Two of these per switch, 100,000 a year, press a roller against a star cam so that the lever clicks into place. It has to last 25,000 operations, greased.

Datum: the pivot, a fixed boss 8.4 mm across; the cam's axis is at Y -26. The room is 8 mm deep, closed by a flat bracket, and the cam takes the 5.2 mm nearest the bracket. The roller, 9 mm across, 5.1 long and with a 4 mm bore, runs in line with the cam. In the closed notch its centre is at X -11.7, Y -11.7, and from there the rocker swings 18.4 degrees. A coil spring, 7.6 mm across, stands along Y at X 26 with its upper end at Y -2. It pushes up with 66 N in the notch and 140 N at a crest.

The load is a bell crank's: spring on one arm, roller on the other. At a crest, where the long arm's reach has shrunk to 25 mm, 140 N × 25 / 16.5 puts about 210 N on the roller, across its arm. The shape is the same all along the pivot except for one recess, so it can be pressed and sintered in steel, then hardened for the pivot and the roller's pin.

The body is 7.7 mm thick in the 8 mm room. An eye 12.4 mm across has an 8.7 mm bore for the boss. The long arm ends in a 3 mm radius, which slides about 2 mm across the spring's end as the rocker swings, so it needs the grease and the hardening too. Beside the eye it is 7 mm high, and 140 N × 20 mm bends it with only about 45 MPa.

The short arm has a recess 5.3 mm deep and 9.6 across, open toward the bracket. A 3.9 mm pin stands in it, made in one piece with the rocker; 210 N at the roller's middle bends its root with about 100 MPa. The roller drops over the pin and the bracket keeps it there, so no separate axle is needed.

The model, in CadQuery:

```python
"""Detent rocker. The roller runs on a pin that stands in a recess of the short arm; the spring bears on the round end of the long arm."""

from math import acos, cos, degrees, radians, sin
import cadquery as cq

FIT, SEAT, RUN = 0.1, 0.15, 0.3  # play of a close fit, of a seat in a moulding, and of what moves or is cut from sheet
END = 63.1
DETENT_H = 8
STUD_AT = 26
ON_R = 18.5
CAM_T = 5.2
CAM_FACE, HUB_BACK = SEAT - END, DETENT_H - SEAT - END
ROLLER_D = 9
AXLE_D = 4
ROCKER_ARM = 16.5
PIVOT_D = 8.4
EYE_D = 12.4
PAD_AT = (26, 1)
PAD_R = 3


def polar(r, angle):
    return cq.Vector(r * cos(radians(angle)), r * sin(radians(angle)))


def outline(corners, height):
    body = cq.Workplane("XY").polyline([c[:2] for c in corners]).close().extrude(height)
    for x, y, radius in corners:
        if radius:
            body = body.edges(cq.selectors.NearestToPointSelector((x, y, height / 2))).fillet(radius)
    return body


def roller_at(r, turn=0):
    """The roller's centre, measured from the cam's axis, when it is r away from that axis; as seen from a cam that is turned back by turn."""
    return polar(r, 90 + turn + degrees(acos((STUD_AT**2 + r**2 - ROCKER_ARM**2) / (2 * STUD_AT * r))))


AXLE_AT = roller_at(ON_R) - cq.Vector(0, STUD_AT)
ROCKER_H = HUB_BACK - CAM_FACE
ROCKER_CORNERS = [(0, -4, 0), (PAD_AT[0], -1.2, 0), (PAD_AT[0], 3.2, 0), (0, 3.8, 0), (-15, -1.8, 6), (-15, -14.2, 2.5), (-9.4, -14.2, 2.5), (-7.6, -5, 3)]

eye = cq.Workplane("XY").circle(EYE_D / 2).extrude(ROCKER_H)
pad = cq.Workplane("XY").center(*PAD_AT).circle(PAD_R).extrude(ROCKER_H)
bore = cq.Workplane("XY").circle(PIVOT_D / 2 + SEAT).extrude(ROCKER_H)
recess = cq.Workplane("XY", origin=AXLE_AT.toTuple()).circle(ROLLER_D / 2 + RUN).extrude(CAM_T + FIT)
axle = cq.Workplane("XY", origin=AXLE_AT.toTuple()).circle(AXLE_D / 2 - FIT / 2).extrude(CAM_T + FIT)

rocker = outline(ROCKER_CORNERS, ROCKER_H).union(eye).union(pad).cut(bore).cut(recess).union(axle)

result = rocker
```
